A suction cup for lifting glass needs its soft part: the one that seals, and then grips the pane by friction.

Datum: axis and underside of the aluminium disc that carries it.
- The disc's rim is 254 mm across and 10.5 mm thick. Above that it steps in to 236 mm for another 5 mm.
- An 8 mm air port passes through the disc, 70 mm from the axis.
- At -60 kPa the cup must hold 3.34 kN of straight pull, twice its working load.
- With the pane upright it carries 0.74 kN sideways without creeping.
- Air must reach the port from the whole face, even when the cup is pressed flat.
- The next cup's centre is 340 mm away; stay within 330 mm across.
- Glass dust and water are normal. 1,200 a year.

3.34 kN at 60 kPa needs a sealing circle of 266 mm. I plan for 270 mm, with a lip 300 mm across that thins to a 2 mm edge and so follows the glass.

The lip starts 11 mm below the disc. When it has flattened by 4 mm, a tread meets the glass and takes the sideways load, which the thin lip could not. The tread is four rings, each 14 mm wide and 3 mm high. They cover about 219 cm², so 3,435 N of suction presses them on at 0.16 MPa.

On clean, dry glass, at a friction of about 0.5, that holds 1.72 kN sideways, 2.3 times the load. On wet glass friction can fall to 0.2: the cup then holds only 0.69 kN, misses the 0.74 kN it must carry, and the pane can slide. So the rubber of every cup, and the glass where it will sit, must be wiped clean and dry before the cup is put on, and I ask the designer of the lifter's control box for a label on its lid, 150 mm by 50 mm: "Wipe cups and glass clean and dry. Never set a cup on wet glass." Wiped dry, the cup holds its 1.72 kN.

Six radial channels, 6 mm wide, cut the rings and keep the face open to the port. The port hole is 12 mm and falls between two rings.

Nitrile is compression moulded directly onto the disc. It wraps the rim and covers its 9 mm ledge by 5 mm, so pulling the cup can't strip it.

The part in build123d (millimetres):

```python
"""Cup pad. z = 0 is the free edge of the lip; the underside of the disc, the brief's datum, is at z = 11."""

from build123d import *

LIP_R, LIP_EDGE, LIP_LAND = 150, 2, 3
RIM_R, RIM_Z, RIM_FOOT, RIM_ROUND = 133, 26.5, 13, 4
DISC_R = 118
DISC_Z, FLANGE_R, FLANGE_TOP, REBATE_R = 11, 127, 21.5, 1  # the flange that the rubber wraps
SKIN_Z, SKIN_R, TREAD_Z = 7, 122, 4
TREAD_RINGS, TREAD_W, CHANNELS, CHANNEL_W = (24, 48, 90, 110), 14, 6, 6
PORT_Y = -70
PAD_PORT_D = 12

with BuildPart() as pad:
    with BuildSketch(Plane.XZ) as section:
        Polygon((0, SKIN_Z), (SKIN_R, SKIN_Z), (LIP_R - LIP_LAND, 0), (LIP_R, 0), (LIP_R, LIP_EDGE), (RIM_R, RIM_FOOT), (RIM_R, RIM_Z),
                (DISC_R, RIM_Z), (DISC_R, FLANGE_TOP), (FLANGE_R, FLANGE_TOP), (FLANGE_R, DISC_Z), (0, DISC_Z), align=None)
        fillet(section.vertices().filter_by(lambda v: abs(v.X - RIM_R) < 1e-6), RIM_ROUND)
        fillet(section.vertices().sort_by_distance((DISC_R, FLANGE_TOP))[0], REBATE_R)
    revolve(axis=Axis.Z)
    with BuildSketch(Plane.XY.offset(TREAD_Z)):  # the tread that bears on the glass once the lip lies flat
        for radius in sorted(TREAD_RINGS, reverse=True):
            Circle(radius + TREAD_W / 2)
            Circle(radius - TREAD_W / 2, mode=Mode.SUBTRACT)
        with PolarLocations(SKIN_R / 2, CHANNELS, 90):
            Rectangle(SKIN_R, CHANNEL_W, mode=Mode.SUBTRACT)
    extrude(amount=SKIN_Z - TREAD_Z)
    with Locations((0, PORT_Y)):
        Hole(PAD_PORT_D / 2)

result = pad.part
```
